Design the case of a robot vacuum's wheel gearbox, which is also the wheel's swing arm. Datum: x from the pivot toward the axle, z outward from the motor's face. The motor is 24.4 mm across, lies on the pivot at z below 0, and has two M3 holes at y = ±8.5; its pinion is 8.3 mm across. Gear pins of 2 x 16 mm stand at x = 11.5, 25.9 and 42.7 with their feet at z = 0.5. The gears, up to 26.2 mm across, fill z = 2.2 to 12.8, and a screwed cover closes the case at z = 13. The axle at x = 59.5 runs in a flanged bush, 8 x 4 mm with a 10 x 1 flange inside. The wheel's hub begins at z = -2.3 round the axle, and its rim and tyre at z = -2.0. The arm turns 29 degrees in a 29.45 mm saddle at z = -24.4 to -22, and rests against a flat stop 15.5 mm above the pivot. The tyre carries 10 N, and the axle torque peaks at 0.5 N m. Hair and dust surround it. 40,000 a year.

The last gear pin sees the worst load: 0.5 N m on a 12.6 mm pitch radius is 40 N, and the same gear's other mesh adds a third of that. The pins and the bush must keep their distances under it, so the case is moulded in PA6 with 30% glass.

It is a closed tray with a 2 mm floor and 1.6 mm walls, 31 mm wide, so its flank meets the stop 15.5 mm above the pivot. The pins stand in blind seats 1.5 mm deep, which keeps grease in and dirt out. Ring grooves 0.4 mm deep round two of them clear the gate marks of the gears there.

A 25 mm long sleeve surrounds the motor and serves as the pivot, so no separate shaft is needed. Two ribs on it end at z = -21.7 and locate the arm sideways against the saddle. The bush is pressed into a 12 mm boss that ends at z = -2, just short of the hub. Two screw bosses lie inside; the third screw has an ear beyond the axle.

The part in FreeCAD (millimetres):

```python
"""Gearbox case. The swing arm: z from the motor's face outward, x toward the axle."""

import math
import FreeCAD as App
import Part
from FreeCAD import Vector

DRAFT = 0.6
PLAY = 0.3
LEAD_IN = 0.3
CLEAR_D = 3.2
SMALL_BOSS_D = 4.8
SMALL_PILOT_D = 1.8
SMALL_DEPTH = 6.0
BUSH_D, BUSH_L, BUSH_FLANGE_D, BUSH_FLANGE_T = 8.0, 4.0, 10.0, 1.0  # the flanges lie inside, so the axle's gear shuts the bushes in
WHEEL_STAGES = [(0.5, 14, 32), (0.6, 12, 36), (0.7, 12, 36), (0.7, 12, 36)]  # module, pinion, wheel
GEAR_PIN_D = 2.0
PIN_SLIP_D = GEAR_PIN_D + 0.04
WHEEL_U = [sum(m * (a + b) / 2 for m, a, b in WHEEL_STAGES[:k]) for k in range(5)]
ARM = WHEEL_U[-1]
CASE_X = 129.0
CASE_R = 15.5
CASE_FLOOR = 2.0
CASE_WALL = 1.6
CASE_H = 13.0
PIN_FOOT_Z = 0.5
GATE_R, GATE_RELIEF = 3.0, (2.0, 0.4)  # a gear's gate from its axis, and the width and depth of the groove in which its vestige runs
CASE_SCREWS = [(13, 11.8), (13, -11.8), (ARM + 17.5, 0)]
SLEEVE_D = 29.0
SLEEVE_L = 25.0
WHEEL_MOTOR_HOLES = [(0, 8.5), (0, -8.5)]
WELL_X = (107.0, 147.0)


def tan(a):
    return math.tan(math.radians(a))


def outline(x0, x1, y0, y1, r, z, inset=0.0):
    """A rectangular wire with corners of radius r, moved inward by inset."""
    x0, x1, y0, y1 = x0 + inset, x1 - inset, y0 + inset, y1 - inset
    if not r:
        return Part.makePolygon([Vector(x0, y0, z), Vector(x1, y0, z), Vector(x1, y1, z), Vector(x0, y1, z), Vector(x0, y0, z)])
    r -= inset
    m = r * (1 - math.sqrt(0.5))
    rounds = [
        (Vector(x0, y0 + r, z), Vector(x0 + m, y0 + m, z), Vector(x0 + r, y0, z)),
        (Vector(x1 - r, y0, z), Vector(x1 - m, y0 + m, z), Vector(x1, y0 + r, z)),
        (Vector(x1, y1 - r, z), Vector(x1 - m, y1 - m, z), Vector(x1 - r, y1, z)),
        (Vector(x0 + r, y1, z), Vector(x0 + m, y1 - m, z), Vector(x0, y1 - r, z)),
    ]
    edges = []
    for (start, middle, end), following in zip(rounds, rounds[1:] + rounds[:1]):
        edges.append(Part.Arc(start, middle, end).toShape())
        edges.append(Part.LineSegment(end, following[0]).toShape())
    return Part.Wire(edges)


def prism(x0, x1, y0, y1, r, z0, z1, draft=DRAFT):
    """A block on the rectangle at z0 that narrows toward z1; with a negative draft it widens."""
    return Part.makeLoft([outline(x0, x1, y0, y1, r, z0), outline(x0, x1, y0, y1, r, z1, abs(z1 - z0) * tan(draft))], True, True)


def pin(x, y, d, z0, z1, draft=DRAFT):
    """Round, d across at z0, narrowing toward z1."""
    length = abs(z1 - z0)
    return Part.makeCone(d / 2, d / 2 - length * tan(draft), length, Vector(x, y, z0), Vector(0, 0, z1 - z0))


def rod(x, y, d, z0, z1):
    return Part.makeCylinder(d / 2, z1 - z0, Vector(x, y, z0))


def boss(x, y, tip, root, d):
    return pin(x, y, d, tip, root, -DRAFT)


def bore(x, y, d, mouth, end, draft=0.0):
    """A hole downward with a lead-in at its mouth."""
    top = mouth - LEAD_IN
    lead_in = Part.makeCone(d / 2, d / 2 + 2 * LEAD_IN, 2 * LEAD_IN, Vector(x, y, top))
    if draft:
        hole = Part.makeCone(d / 2 - (mouth - end) * tan(draft), d / 2, top - end, Vector(x, y, end))
    else:
        hole = rod(x, y, d, end, top)
    return hole.fuse(lead_in)


def small_pilot(x, y, mouth, depth=SMALL_DEPTH):
    return bore(x, y, SMALL_PILOT_D, mouth, mouth - depth, DRAFT)


def gate_reliefs(places, z):
    """A ring groove round each gear pin, in the face at z, for the vestige of the gear's gate."""
    width, depth = GATE_RELIEF
    return [rod(u, 0, 2 * GATE_R + width, z - depth, z + depth).cut(rod(u, 0, 2 * GATE_R - width, z - 2 * depth, z + 2 * depth)) for u in places]


def arm_outline(z, inset=0.0):
    r = CASE_R - inset
    return Part.Wire([
        Part.LineSegment(Vector(0, -r, z), Vector(ARM, -r, z)).toShape(),
        Part.Arc(Vector(ARM, -r, z), Vector(ARM + r, 0, z), Vector(ARM, r, z)).toShape(),
        Part.LineSegment(Vector(ARM, r, z), Vector(0, r, z)).toShape(),
        Part.Arc(Vector(0, r, z), Vector(-r, 0, z), Vector(0, -r, z)).toShape(),
    ])


def arm_prism(z0, z1, inset=0.0):
    return Part.makeLoft([arm_outline(z0, inset), arm_outline(z1, inset + abs(z1 - z0) * tan(DRAFT))], True, True)


case = arm_prism(CASE_H, 0)
case = case.fuse(prism(ARM + 10, CASE_SCREWS[2][0] + 2.6, -2.6, 2.6, 2.5, CASE_H, CASE_H - 7.5)).removeSplitter()

# The hollow, with the edges of its floor rounded
room = arm_prism(CASE_H + 1, CASE_FLOOR, CASE_WALL)
room = room.makeFillet(CASE_WALL / 2, [e for e in room.Edges if e.CenterOfMass.z < CASE_FLOOR + 0.01])
case = case.cut(room).removeSplitter()

features = [boss(u, v, CASE_H, 1, SMALL_BOSS_D) for u, v in CASE_SCREWS[:2]]
features.append(rod(ARM, 0, BUSH_D + 4, CASE_FLOOR - BUSH_L, 1))
case = case.multiFuse(features).removeSplitter()

# Sleeve round the motor, which is the inner pivot, with two ribs as its shoulder
case = case.fuse(boss(0, 0, -SLEEVE_L, 1, SLEEVE_D)).removeSplitter()
rib_w, rib_l = 1.6, SLEEVE_D + 1.4
case = case.fuse(prism(-rib_w / 2, rib_w / 2, -rib_l / 2, rib_l / 2, 0, WELL_X[0] + PLAY - CASE_X, 0, -DRAFT)).removeSplitter()

tools = [boss(0, 0, 0, -SLEEVE_L - 1, 24.55), rod(0, 0, 9, -1, 5)]
tools += [rod(u, v, CLEAR_D, -1, 5) for u, v in WHEEL_MOTOR_HOLES]
tools += [bore(u, 0, PIN_SLIP_D, CASE_FLOOR, PIN_FOOT_Z) for u in WHEEL_U[1:4]]
tools += gate_reliefs(WHEEL_U[1:4:2], CASE_FLOOR)
tools += [small_pilot(u, v, CASE_H) for u, v in CASE_SCREWS]
tools.append(rod(ARM, 0, BUSH_FLANGE_D + 0.2, CASE_FLOOR - BUSH_FLANGE_T, CASE_FLOOR))
tools.append(bore(ARM, 0, BUSH_D - 0.06, CASE_FLOOR - BUSH_FLANGE_T, -5))
for tool in tools:
    case = case.cut(tool)

result = case.removeSplitter()
Part.show(result)
```
